A steel plate with electrical sockets closes a window in the back of a robot's cast base. This part seals the joint between them.

1. The plate is 182 × 108 mm with R8 corners.
2. The window is 158 × 84 mm, on the same centre.
3. Six M5 screws pass through the joint, at 0 and ±85 mm across and ±48 mm up and down from the centre.
4. Both faces are flat; the base's is milled and the plate's is painted.
5. Dust, splashes and some oil mist must stay out (IP54).
6. The plate comes off for service, so the part must be easy to lay in place again.
7. 400 are needed a year.

Oil mist rules out natural rubber, so I take NBR sheet. Four hundred a year do not pay for a mould, and a laser cuts the outline without any tool.

The sheet is 1 mm thick, of about 50 Shore A. The screws squeeze it to 0.85 mm, which is 15%: enough to follow two flat faces without bowing the plate between its screws.

The outside matches the plate, 182 × 108 with R8 corners, so it is easy to line up. The opening is 159 × 85, half a millimetre back from the window on each side, so no rubber hangs into it before the screws are tightened. That leaves a band 11.5 mm wide. Rubber keeps its volume, so at 0.85 mm thick the band spreads to about 13.5 mm, 1 mm at each edge, and about 0.5 mm then stands into the window; this does the seal no harm. The 5.5 mm screw holes lie within the band, with at least 2.4 mm of rubber on every side, so the seal runs unbroken past every screw.

The part in CadQuery (millimetres):

```python
"""Connector plate gasket."""

import cadquery as cq

GASKET = 1
CLEARANCE = {3: 3.4, 4: 4.5, 5: 5.5, 6: 6.6, 8: 9, 10: 11}

PANEL_SIZE, PANEL_OPENING, PANEL_SCREWS = (182, 108), (158, 84), (170, 96)


def oblong(width, height, radius):
    return cq.Workplane("XY").rect(width, height).extrude(GASKET).edges("|Z").fillet(radius)


shape = oblong(*PANEL_SIZE, 8)
opening = oblong(PANEL_OPENING[0] + 1, PANEL_OPENING[1] + 1, 6)
screw = 5

spots = (
    cq.Workplane("XY")
    .rarray(PANEL_SCREWS[0] / 2, PANEL_SCREWS[1], 3, 2)
    .circle(CLEARANCE[screw] / 2)
    .extrude(GASKET)
)

seal = shape.cut(opening).cut(spots)

result = seal
```
